- Slide pad for the tails of a telescopic boom's moving tubes. It is fixed to the inner tube and runs along the inside of the next.
- It serves six places: all four walls of an 80 x 120 mm tube with 10 mm corner radii, and both sides of a 120 x 160 mm tube.
- In each place the gap between the tubes is 15 mm. Shims of about 1.5 mm go under the pad, and 0.5 mm of play is wanted.
- Threads in the inner tube: three M5, 40 mm apart along it.
- A weld bead runs along the middle of the roof inside the outer tube.
- Load: up to 12 kN on the top pad, sliding 1,380 mm, greased.
- Grit and damp; 720 a year.

Shim and play leave 13 mm of the gap, and one thickness suits all six places. The narrowest seat is the 80 mm wall, flat over 60 mm between its corners, so the pad is 60 mm wide. Its length is 120 mm.

A groove 22 mm wide and 3 mm deep runs down the middle, so that the pad rides on two lands astride the weld bead. The lands keep about 3,940 mm², and 12 kN presses on them at 3 MPa, which is modest for greased PA6.

The screw heads sit in 15 mm counterbores within the groove, below the running face. Their holes are 10 mm, to take steel sleeves that carry the clamping force, because nylon creeps under a screw. Chamfers of 2 mm round the running face lead grease in.

The pads are milled from PA6 plate, since there is no mould to pay for.

The model, in build123d:

```python
"""Thin tail pad."""

from build123d import *

MIDDLE = (120, 160, 5)
FLY = (80, 120, 5)
PAD_L = 120
PAD_WS = (60, 100, 104)
PAD_SCREWS = (-40, 0, 40)
PAD_PLAY = 0.5
PAD_FLOOR = 4.2
PAD_SLEEVE = 10
PAD_INSERT = (12, 10)
PAD_SHIM = 1.5
SEAM_RELIEF = (22, 3)
THIN_PAD = (MIDDLE[1] - FLY[1]) / 2 - MIDDLE[2] - PAD_SHIM - PAD_PLAY
AXES = {"X": Axis.X, "Y": Axis.Y, "Z": Axis.Z}
CUT = Mode.SUBTRACT


def both(size, middle=0):
    return middle - size / 2, middle + size / 2


def sketch_plane(axis, span):
    return {"X": Plane.YZ.offset(span[0]), "Y": Plane.XZ.offset(-span[0]), "Z": Plane.XY.offset(span[0])}[axis]


def pull(sketch, axis, span, mode):
    extrude(sketch, amount=span[1] - span[0], dir=AXES[axis].direction, mode=mode)


def pads(axis, span, size, centres=((0, 0),), r=0, mode=Mode.ADD):
    """Rectangles with round corners, extruded."""
    with BuildSketch(sketch_plane(axis, span)) as sketch:
        with Locations(*centres):
            RectangleRounded(*size, r) if r else Rectangle(*size)
    pull(sketch.sketch, axis, span, mode)


def block(xs, ys, zs, mode=Mode.ADD):
    xs, ys, zs = sorted(xs), sorted(ys), sorted(zs)
    pads("Z", zs, (xs[1] - xs[0], ys[1] - ys[0]), [(sum(xs) / 2, sum(ys) / 2)], mode=mode)


def rounds(axis, span, d, centres=((0, 0),), mode=Mode.ADD):
    with BuildSketch(sketch_plane(axis, span)) as sketch:
        with Locations(*centres):
            Circle(d / 2)
    pull(sketch.sketch, axis, span, mode)


def holes(axis, d, centres=((0, 0),), span=(-4000, 4000)):
    rounds(axis, span, d, centres, CUT)


t = THIN_PAD
width = PAD_WS[0]
at_mouth = False

screws = [(0, y) for y in PAD_SCREWS]
with BuildPart() as part:
    pads("Z", (0, t), (width, PAD_L))
    chamfer(part.edges().group_by(Axis.Z)[-1], 2)
    holes("Z", PAD_INSERT[0] if at_mouth else PAD_SLEEVE, screws)
    if not at_mouth:
        holes("Z", 15, screws, (PAD_FLOOR, t))
        block(both(SEAM_RELIEF[0]), both(2 * PAD_L), (t - SEAM_RELIEF[1], t), CUT)

result = part.part
```
